- Job: a drum pushes a steel cable, 0.9 mm thick, out of its groove. Unsupported, the cable would buckle. This part leads it from the drum to a fixed channel. Distances count along the cable from the point where it leaves the drum.
- Drum: 115.5 mm diameter; the cable's centre runs 57.3 mm from its axis.
- A flat band lies against the rim at that point and runs on straight along the tangent. The part may touch neither.
- Holder: two lugs, from 31 to 37 mm and from 60 to 66.5 mm. Their bores run parallel to the band, 56.5 mm from the drum's axis, which is 0.8 mm nearer to it than the cable's centre. A funnel in the second ends at 65.5 mm.
- Push: 10.5 N. The cable also runs back through, and a new cable's cut end enters from the funnel.
- Dry, no lubricant.
- 300 a year.

The nearer the tube reaches to the drum, the shorter the bare cable. The wedge between rim and band sets the limit. At 17.5 mm from the tangent point it is 57.75 − √(57.75² − 17.5²) = 2.7 mm high. A tube of 2 mm outside diameter fits there with 0.7 mm to share between both sides. Where the lugs hold it, it clears the band by 57.75 − 57.5 = 0.25 mm and the rim by 55.5 − 55.04 = 0.46 mm. At 15 mm it would touch.

The bore is 1.4 mm, which gives the 0.9 mm cable 0.5 mm of play and leaves a wall of 0.3 mm. Drawn stainless capillary tube comes in such sizes, and needs only sawing to 48 mm. It then reaches from 17.5 mm to the funnel's end at 65.5 mm, and is glued into both lugs.

Both mouths are countersunk to 1.9 mm, almost the full outside diameter. A cut cable end that comes out of the funnel finds a slope there, not an edge. At the drum's end the cable arrives 0.8 mm outside the tube's axis. The play takes up 0.25 mm of that, so the cable bends in by the other 0.55 mm and rubs on the mouth's outer side.

CAD program (build123d, mm):

```python
"""Guide tube. z runs along the cable from the tube's drum end, which lies 17.5 mm from the point where the cable leaves the drum. GUIDE_TUBE_X counts from a place 69 mm from that point."""

import math
from build123d import *

GUIDE_TUBE = (1.4, 2)
GUIDE_TUBE_X = (-51.5, -3.5)
DOWN = (Align.CENTER, Align.CENTER, Align.MAX)


def facing(at, way, x_dir=None):
    """A place whose z axis points that way."""
    return Plane(at, z_dir=way, x_dir=x_dir or ((0, 1, 0) if abs(way[0]) > 0.9 else (1, 0, 0))).location


def sketch_of(points, plane=Plane.XY, radii=0):
    """A polygon. A corner's radius stands in radii, or third in its point, where a negative one is a chamfer."""
    radii = radii if isinstance(radii, list) else [p[2] if len(p) > 2 else radii for p in points]
    points = [tuple(p[:2]) for p in points]
    turn = sum(a[0] * b[1] - a[1] * b[0] for a, b in zip(points, [*points[1:], points[0]]))
    with BuildSketch() as outline:
        Polygon(*(points if turn > 0 else points[::-1]), align=None)
        for point, radius in zip(points, radii):
            corner = outline.vertices().sort_by_distance((*point, 0))[0]
            if radius > 0:
                fillet(corner, radius)
            elif radius < 0:
                chamfer(corner, -radius)
    return plane * outline.sketch


def section_of(profile):
    """Half the section of a turned piece, from its (diameter, z) corners."""
    return sketch_of([(p[0] / 2, *p[1:]) for p in profile], Plane.XZ)


def bush_profile(bore, outside, length, edge=0):
    return [(bore, 0, -edge if bore else 0), (outside, 0, -edge), (outside, length, -edge), (bore, length, -edge if bore else 0)]


def sunk(points, way, small, large, angle=90):
    """Countersinks and lead-in cones."""
    with Locations(*[facing(p, way) for p in points]):
        Cone(small / 2, large / 2, (large - small) / 2 / math.tan(math.radians(angle / 2)), align=DOWN, mode=Mode.SUBTRACT)


Z = (0, 0, 1)
BELOW = (0, 0, -1)
GUIDE_TUBE_L = GUIDE_TUBE_X[1] - GUIDE_TUBE_X[0]
GUIDE_TUBE_MOUTH = GUIDE_TUBE[1] - 0.1

with BuildPart() as tube:
    revolve(section_of(bush_profile(*GUIDE_TUBE, GUIDE_TUBE_L)), Axis.Z)
    sunk([(0, 0, GUIDE_TUBE_L)], Z, GUIDE_TUBE[0], GUIDE_TUBE_MOUTH)
    sunk([(0, 0, 0)], BELOW, GUIDE_TUBE[0], GUIDE_TUBE_MOUTH)

result = tube.part
```
